This part is the backbone between a robot's body and its two wheel housings. Ten are needed a year.

Measure from the robot's middle. The body grips the part over 23 mm to each side. The housings grip it from 74 mm outwards, in sockets that end at 93 mm. All three clamps have a round 12.1 mm bore with a flat at the bottom, 5.25 mm below the centre, which sets their angle. M2.5 screws from above locate them at 5, 78.5 and 85 mm on each side.

A 6 mm shaft turns inside the part's full length. It is carried near each end by a plain bush, 8 mm outside and 6 mm long.

Each wheel puts up to 20 N on its housing, as far out as 271 mm from the middle. The drive can add 1.25 N m of twist. Use is indoors and dry.

A shaft has to run through a member that bends, so a tube is the natural form. I take drawn 7075-T6, 12 mm outside and 7 mm inside, which leaves 0.5 mm round the shaft. It is 186 mm long and fills both sockets.

The bending moment at the body's edge is 20 N × (271 − 23) mm = 5.0 N m. The weakest section is at the threaded holes near the middle, where the flat and a hole both take metal away. The stress there is about 46 MPa, far below what the alloy bears.

One flat, 0.8 mm deep, is milled along the whole length, so body and housings share one angle. The six M2.5 threads are opposite it and go through one 2.5 mm wall. Each end is bored to 8 mm for 6 mm, to take a pressed bush; the wall left over the flat is 1.2 mm. The lathe faces, chamfers and bores the ends, and the mill cuts flat and threads.

The model, in CadQuery:

```python
"""Front tube. z runs along it from the robot's middle, and x points up."""

import cadquery as cq

TUBE_D, TUBE_BORE, TUBE_L, TUBE_CHAMFER = 12, 7, 186, 0.4
TUBE_SCREW_XS = (5, 78.5, 85)
TUBE_FLAT = 0.8
BUSH_D = 8
BUSH_L = 6

tube = (
    cq.Workplane("XY", origin=(0, 0, -TUBE_L / 2))
    .circle(TUBE_D / 2)
    .circle(TUBE_BORE / 2)
    .extrude(TUBE_L)
    .faces(">Z").workplane().hole(BUSH_D, BUSH_L)
    .faces("<Z").workplane().hole(BUSH_D, BUSH_L)
    .faces("<Z or >Z").edges().chamfer(TUBE_CHAMFER)
)

screws = (
    cq.Workplane("YZ")
    .pushPoints([(0, side * x) for x in TUBE_SCREW_XS for side in (-1, 1)])
    .circle(2.5 / 2)  # M2.5
    .extrude(TUBE_D)
)
tube = tube.cut(screws)

flat = (
    cq.Workplane("YZ", origin=(TUBE_FLAT - TUBE_D / 2, 0, 0))
    .rect(2 * TUBE_D, 2 * TUBE_L)
    .extrude(-TUBE_D)
)
tube = tube.cut(flat)  # one flat clocks frame and housings

result = tube
```
